A navigation lidar must look all round from the top of an autonomous truck, with a second scanner slung beneath it. The datum is the lidar's axis on the roof, y to the rear. The roof has M4 nuts at (±139, −73) and (±139, 57), and leads come up at (0, 54). Aerials 120 mm tall at (±175, 42) must not shade the lidar, which is 76 mm wide, weighs 0.4 kg and takes three M4 screws on a 56 mm circle. The scanner's bracket takes two M4 screws at (±22, −70); its window looks forward from less than 60 mm above the roof. Stay within 2,300 mm of the floor; the roof is at 1,900. Yearly need: 200.

The aerials set the height. I put the lidar's seat 129 mm above the roof, so its base is 9 mm over their tips.

The shape is a folded arch of 3 mm DC01, with two legs 244 mm over the outside and feet turned out to the roof's nuts. Only about a kilogram hangs on it, so stiffness against shaking decides the gauge. It is one laser-cut blank, without welds.

A fascia folds down in front and hides most of the scanner's body. It stops 62 mm above the roof, so the window below it sees out. The fascia is cut a little narrower than the flat top between the legs' bends, so that it can fold. It has a screw hole near each end, and each leg has two, for angles that tie them together from inside.

A 16 mm hole under the lidar takes its leads. Each leg also has an 80 by 12 mm slot.

The part in CadQuery (millimetres):

```python
"""Sensor bridge. z is the height over the floor; the brief's datum, the lidar's axis on the roof, lies at (0, 258, 1900) here."""

import cadquery as cq

CAB_TOP = 1900
HEAD_X, HEAD_FRONT, HEAD_BACK, HEAD_TOP, HEAD_FASCIA, HEAD_T = 122, 150, 335, 2029, 1962, 3
HEAD_SCREWS = [(x, y) for x in (-139, 139) for y in (185, 315)]
HEAD_SLOT = (205, 2008, 80, 12)  # in each leg: middle (y, z), length and width
FASCIA_SCREW, LEG_SCREWS = (87, 1986), [(175, 1976), (175, 1942)]  # (x, z) in each end of the fascia, (y, z) in each leg
LIDAR_Y = 258
LIDAR_PCD = 56
SCANNER_BRACKET_SCREWS = [(-22, 188), (22, 188)]
CLEAR = {4: 4.5, 5: 5.5}


def make_sensor_bridge():
    t, foot = HEAD_T, HEAD_X + 28
    x = HEAD_X - 2 * t - 1

    # Top, leg and foot: bent sheet with inner radius t
    bridge = (
        cq.Workplane("XZ", origin=(0, HEAD_BACK, 0))
        .moveTo(0, HEAD_TOP)
        .lineTo(HEAD_X - 2 * t, HEAD_TOP)
        .tangentArcPoint((HEAD_X, HEAD_TOP - 2 * t), relative=False)
        .lineTo(HEAD_X, CAB_TOP + 2 * t)
        .tangentArcPoint((HEAD_X + t, CAB_TOP + t), relative=False)
        .lineTo(foot, CAB_TOP + t)
        .lineTo(foot, CAB_TOP)
        .lineTo(HEAD_X + t, CAB_TOP)
        .tangentArcPoint((HEAD_X - t, CAB_TOP + 2 * t), relative=False)
        .lineTo(HEAD_X - t, HEAD_TOP - 2 * t)
        .tangentArcPoint((HEAD_X - 2 * t, HEAD_TOP - t), relative=False)
        .lineTo(0, HEAD_TOP - t)
        .close()
        .extrude(HEAD_BACK - HEAD_FRONT - 2 * t)
        .mirror("YZ", union=True)
    )

    # Fascia, folded down from the top's front edge
    fascia = (
        cq.Workplane("YZ")
        .moveTo(HEAD_FRONT + 2 * t, HEAD_TOP - t)
        .lineTo(HEAD_FRONT + 2 * t, HEAD_TOP)
        .radiusArc((HEAD_FRONT, HEAD_TOP - 2 * t), -2 * t)
        .lineTo(HEAD_FRONT, HEAD_FASCIA)
        .lineTo(HEAD_FRONT + t, HEAD_FASCIA)
        .lineTo(HEAD_FRONT + t, HEAD_TOP - 2 * t)
        .tangentArcPoint((HEAD_FRONT + 2 * t, HEAD_TOP - t), relative=False)
        .close()
        .extrude(x, both=True)
        .edges("|Y")
        .fillet(4)
    )
    bridge = bridge.union(fascia)

    # Slot and screw holes through both legs
    slot = cq.Workplane("YZ").center(*HEAD_SLOT[:2]).slot2D(*HEAD_SLOT[2:]).extrude(HEAD_X, both=True)
    leg_holes = cq.Workplane("YZ").pushPoints(LEG_SCREWS).circle(CLEAR[5] / 2).extrude(HEAD_X, both=True)
    bridge = bridge.cut(slot).cut(leg_holes)

    # Feet
    bridge = (
        bridge.copyWorkplane(cq.Workplane("XY", origin=(0, 0, CAB_TOP + t)))
        .pushPoints(HEAD_SCREWS)
        .hole(CLEAR[4], t)
    )

    # Top: scanner bracket, lidar and its cable
    bridge = (
        bridge.copyWorkplane(cq.Workplane("XY", origin=(0, 0, HEAD_TOP)))
        .pushPoints(SCANNER_BRACKET_SCREWS)
        .hole(CLEAR[4], t)
    )
    bridge = (
        bridge.copyWorkplane(cq.Workplane("XY", origin=(0, LIDAR_Y, HEAD_TOP)))
        .polarArray(LIDAR_PCD / 2, 90, 360, 3)
        .hole(CLEAR[4], t)
        .pushPoints([(0, 4)])
        .hole(16, t)
    )

    # Fascia screws
    return (
        bridge.copyWorkplane(cq.Workplane("XZ", origin=(0, HEAD_FRONT, 0)))
        .pushPoints([(side * FASCIA_SCREW[0], FASCIA_SCREW[1]) for side in (1, -1)])
        .hole(CLEAR[5], t)
    )


result = make_sensor_bridge()
```
